Requirements for a wing rib that stands 240 mm from an aircraft's centre line, one on each side:

- It holds two thin plastic skins to a section 285 mm long and 41 mm thick, with its nose at x 14. It is a NACA four-digit section, cambered 6.3 mm at mid-chord; x runs aft, and z up from the chord line. Skin and glue take 1.2 mm.
- Behind the nose a glass tape in resin takes another 0.7 mm, as far as 12 mm aft.
- A 30 mm carbon tube passes at x 108, z 4.5. The skins grow in the sun and the tube does not, so the rib must be able to slide on it. The tube is waxed before the foam is poured.
- An oval cable conduit, 23 × 11 mm, passes at x 162, z 4.5, and is sealed in.
- The rear spar, 2 mm thick with its front at x 218, has a slot 3.2 × 7.2 mm at z 3.5.
- Foam is poured on both sides after closing, by a lance pushed through the rib ahead of the tube.

The wing works outdoors. 240 ribs are needed a year.

The rib keeps two skins apart and closes a foam bay, and both are jobs for a flat plate. I laser-cut it from 3 mm birch plywood. The edges are square, and over 3 mm of span the wing's taper is negligible, so the same piece serves left and right.

The tube's hole is 30.2 mm, a sliding fit without adhesive; the wax on the tube keeps the foam from bonding it to the rib. It sets the weakest place: about 3 mm of plywood is left under it and 5 mm above. That is acceptable because the skins are bonded along both edges there.

The outline sits 1.2 mm inside the wing's surface, with slightly more room for paste away from the shoulders, which locate the skins. The nose is set back 1.9 mm so that it rests against the tape and shuts the bay.

A 7 mm tab fits the rear spar's slot. The conduit's hole has 0.1 mm all round for sealing, and a 10 mm hole at x 80 passes the lance, with 8 mm of wood left beside the tube.

The part in build123d (millimetres):

```python
"""Centre rib. x and z are the wing's; y runs through the plywood, from 0 to 3, and not from the aircraft's centre line."""

import math
from functools import cache
from build123d import *

BOND = 0.16  # glue line against a formed skin
FIT = 0.1  # glue line elsewhere
PLY = 3
WEB = 2  # the rear spars are of the skins' plastic, and grow with them in the sun
CUT = Mode.SUBTRACT
TAPE_T = 0.5
RESIN = 0.2
NOSE_TAPE = 12
ROOT_Y, BREAK_Y, SKIN_END = 100, 500, 1460
ROOT_SECTION, END_SECTION = (6, 296, 43), (85, 192, 26)  # leading edge, chord, thickness
CAMBER = 0.022
EDGE = 0.5  # half the trailing edge's thickness
SKIN, PASTE = 1.04, 0.18  # the ribs locate on their shoulders, and leave more room for the adhesive elsewhere
AILERON_X = 232
AILERON_Z = 3.5
SPAR_X, SPAR_Z, REAR_SPAR_X, CABLE_X = 108, 4.5, 218, 162
CENTRE_TUBE = (30, 26)
BOLT_X = (60, 205)
CENTRE_RIB_Y = 240
PIN_D = 8
PIN_FLAT = 2.8
CONDUIT = (23, 11, 0.7)
LEAD_CONDUIT = (10, 9)
CONDUIT_WAY = (CONDUIT[0] + 2 * FIT, CONDUIT[1] + 2 * FIT)
POUR_X = 80
POUR_D = 10
HINGE_BUSH = (3, 2.04)
BUSH_SEAT = HINGE_BUSH[0] + FIT
ROUND_D = 10
ROUND_KEY = (1.9, 6)


def foil(chord, thick, camber, side, wall=0, end=1, paste=0):
    """Points along one side of a NACA four-digit section, from the nose to end: wall inside it, and paste further, except on its shoulder."""
    def spot(s):
        u = s * s
        half = 5 * thick * (0.2969 * s - 0.126 * u - 0.3516 * u ** 2 + 0.2843 * u ** 3 - 0.1036 * u ** 4) + EDGE * u
        return u * chord, 4 * camber * u * (1 - u) + side * half
    points = []
    for k in range(17):
        s = math.sqrt(end) * (k / 16) ** 1.2
        (x, z), (x0, z0), (x1, z1) = spot(s), spot(s - 1e-5), spot(s + 1e-5)
        step = side * (wall + paste * max(min(10 * s * s - 0.7, 1), 1.3 - 12 * s, 0)) / math.hypot(x1 - x0, z1 - z0)
        points.append((x + (z1 - z0) * step, z - (x1 - x0) * step))
    return points


def foil_wire(plane, nose, chord, thick, camber=0, wall=0, until=None, side=0, paste=0):
    """A section on a plane, with its nose at x = nose, cut off square at x = until. side: 1 or -1 for one half, carried on past the chord."""
    end = 1 if until is None else (until - nose) / chord
    curves = [[Vector(nose + x, z) for x, z in foil(chord, thick, camber, s, wall, end, paste)] for s in ((side,) if side else (1, -1))]
    for curve in curves:
        curve[-1] = Vector(nose + chord * end, curve[-1].Y)
    corners = [curves[0][-1], curves[-1][-1]]
    if side:
        corners[1:] = [Vector(corners[0].X + 1, -side * (4 + wall)), Vector(curves[0][0].X - 0.4, -side * (4 + wall)), curves[0][0]]
    edges = [Edge.make_spline(curve, parameters=list(range(17))) for curve in curves] + [Edge.make_line(a, b) for a, b in zip(corners, corners[1:])]
    return plane.location * Wire(edges)


def across(y):
    """The plane at that y, with x aft and its own y up."""
    return Plane.XZ.offset(-y)


def wing_section(y):
    """Leading edge, chord, thickness and camber at y."""
    t = (max(abs(y), ROOT_Y) - ROOT_Y) / (SKIN_END - ROOT_Y)
    nose, chord, thick = (a + (b - a) * t for a, b in zip(ROOT_SECTION, END_SECTION))
    return nose, chord, thick, CAMBER * chord


def block(x0, x1, y0, y1, z0, z1, mode=Mode.ADD):
    """A block between its faces."""
    add(Solid.make_box(x1 - x0, y1 - y0, z1 - z0, Plane((x0, y0, z0))), mode=mode)


def rod(d, start, end, mode=Mode.ADD):
    """A round bar, or a bore, from one point to another."""
    way = Vector(end) - Vector(start)
    add(Solid.make_cylinder(d / 2, way.length, Plane(Vector(start), z_dir=way)), mode=mode)


def slab(wire, way, mode=Mode.ADD):
    """A flat outline, extruded along a vector."""
    add(Solid.extrude(Face(wire), Vector(way)), mode=mode)


def keyed_seat(place, depth):
    """The seat of a round connector, from its face to that depth along z: a bore with a keyway toward x."""
    with BuildPart() as seat:
        rod(ROUND_D + 2 * FIT, (0, 0, 0), (0, 0, depth))
        block(0, ROUND_KEY[1] + FIT, -ROUND_KEY[0] / 2 - FIT / 2, ROUND_KEY[0] / 2 + FIT / 2, *sorted((0, depth)))
    add(place * seat.part, mode=CUT)


def toward(point, way, x_dir=None):
    """A place whose z points that way."""
    return Plane(Vector(point), x_dir=x_dir, z_dir=way).location


NOSE_ROOM = SKIN + RESIN + TAPE_T + BOND  # the ribs' noses lie against the seam's tape, and shut each bay there


def rib_outline(y, until=REAR_SPAR_X, paste=PASTE):
    return foil_wire(across(0), *wing_section(y), SKIN + BOND, until, paste=paste)


def rib(y, thick, tube, tab=7, pin=False, flat=False, lug=False, eye=True, pour=False):
    """A wing rib that fits at y: a tab for the rear spar and a nose that leaves room for the tape, or, at the wing's joint, the whole chord, with the connector and the incidence pin."""
    nose, chord, *_ = wing_section(y)
    with BuildPart() as web:
        slab(rib_outline(y, nose + 0.9 * chord if pin else REAR_SPAR_X), (0, thick, 0))
        if not pin:
            block(0, nose + NOSE_TAPE + 0.3, 0, thick, -30, 30, CUT)
            slab(foil_wire(across(0), *wing_section(y), NOSE_ROOM, nose + NOSE_TAPE + 1), (0, thick, 0))
            with BuildSketch(Plane.XZ):
                with Locations((REAR_SPAR_X, AILERON_Z)):
                    Rectangle(AILERON_X - REAR_SPAR_X if lug else WEB, tab, align=(Align.MIN, Align.CENTER))
                if lug:
                    with Locations((AILERON_X, AILERON_Z)):
                        Circle(tab / 2)
                        if eye:
                            Circle(BUSH_SEAT / 2, mode=CUT)
            extrude(amount=-thick)
        with BuildSketch(Plane.XZ):
            if tube:
                with Locations((SPAR_X, SPAR_Z)):
                    Circle(tube / 2 + FIT)
            if pin:
                with Locations((BOLT_X[1], SPAR_Z)):
                    Circle(PIN_D / 2 + FIT)
                if flat:
                    with Locations((BOLT_X[1], SPAR_Z + PIN_FLAT + FIT + 1)):
                        Rectangle(PIN_D, 2, mode=CUT)
            else:
                with Locations((CABLE_X, SPAR_Z)):
                    SlotOverall(*CONDUIT_WAY) if y < BREAK_Y else Circle(LEAD_CONDUIT[0] / 2 + FIT)
            if pour:
                with Locations((POUR_X, SPAR_Z)):
                    Circle(POUR_D / 2)
        extrude(amount=-thick, mode=CUT)
        if pin:
            keyed_seat(toward((CABLE_X, 0, SPAR_Z), (0, 1, 0), (1, 0, 0)), thick)
    return web.part


@cache
def make_centre_rib():
    return rib(CENTRE_RIB_Y + PLY, PLY, CENTRE_TUBE[0], pour=True)


result = make_centre_rib()
```
